This sliding bolt locks one end of a breaker truck's front beam into the cubicle. One design serves both ends; x is measured outward from the truck's centre.

The cubicle's slot takes 18 × 6 mm, and the bolt must reach x 341. It slides in guides centred at x 134.5 and 320.5. A handle is screwed on with two M6 at x 196 and 292, and draws it 20 mm inward. A spring, 11.1 mm inside and 13.5 mm outside, stands on the inner guide at x 136 and pushes it out; allow 50 mm for it.

The racking crank pushes back a bar at x 67 to 75. An undrawn bolt must leave that bar free, a drawn one must block it. Inside the beam, a catch 6 mm thick at x 121.5 to 127.5 swings up from below to hold the bolt out.

A racking jam loads the tip sideways, across the 6 mm, with 3.35 kN at x 331.5. 3,000 a year.

Its shoulder, notch and tail can lie in one plane, so the tongue is a flat piece of 6 mm steel, laser-cut and zinc-plated.

From x 186 outward it is 18 mm high, to fit the slot, with rounded corners at the tip. Inward it narrows to an 8 mm tail. The tail's diagonal is 10 mm, so it passes through the spring, which pushes on the shoulder at x 186. The tail ends at x 76, 1 mm short of the crank's bar. Drawn in, it lies across the bar's way.

A notch 9 mm wide, open below, takes the catch with 1.5 mm to spare on each side, and leaves a neck of 3.5 mm.

The outer handle hole, 6.6 mm wide, is the weak place. A jam bends it with 3.35 kN × 11 mm × 157.5/186 = 31 N m. The surface yields there, but in S355 the section holds 36 N m before it folds. S235 would hold only 24.

The part in OpenSCAD (millimetres):

```openscad
// Tongue. Locks the beam in the cubicle's slots; the tail carries its spring, and is notched for the catch.

$fn = 96;

TONGUE_TIP = 341;
TONGUE_SHOULDER = 186;
TONGUE_H = 18;
TONGUE_T = 6;
HANDLE_X = 244;
HANDLE_SPAN = 96;
HANDLE_LEGS = [HANDLE_X - HANDLE_SPAN / 2, HANDLE_X + HANDLE_SPAN / 2];
BAR_X = 99;
BAR_T = 8;
LOCK_X = 71;
TAIL_END = LOCK_X + BAR_T / 2 + 1;
TAIL_H = 8;
TAIL_NECK = 3.5;
CATCH_T = 6;
CATCH_SPACERS = [18, 5];
CATCH_X = BAR_X + BAR_T / 2 + CATCH_SPACERS[0] + 0.5;

TIP_R = 2;

h = TONGUE_H / 2;
t = TAIL_H / 2;

module oblong(u0, u1, v0, v1, radius) {
    offset(r = radius) offset(delta = -radius)
        translate([u0, v0]) square([u1 - u0, v1 - v0]);
}

module blank() {
    // tail, run into the body
    translate([TAIL_END, -t]) square([TONGUE_SHOULDER - TAIL_END + 1, TAIL_H]);
    // body, rounded at the tip
    hull() {
        translate([TONGUE_SHOULDER, -h]) square([1, TONGUE_H]);
        for (y = [-h + TIP_R, h - TIP_R])
            translate([TONGUE_TIP - TIP_R, y]) circle(TIP_R);
    }
}

module notch() {
    oblong(CATCH_X - 1.5, CATCH_X + CATCH_T + 1.5, -h, t - TAIL_NECK, 0.5);
}

linear_extrude(TONGUE_T)
    difference() {
        blank();
        notch();
        for (x = HANDLE_LEGS)
            translate([x, 0]) circle(d = 6.6);
    }
```
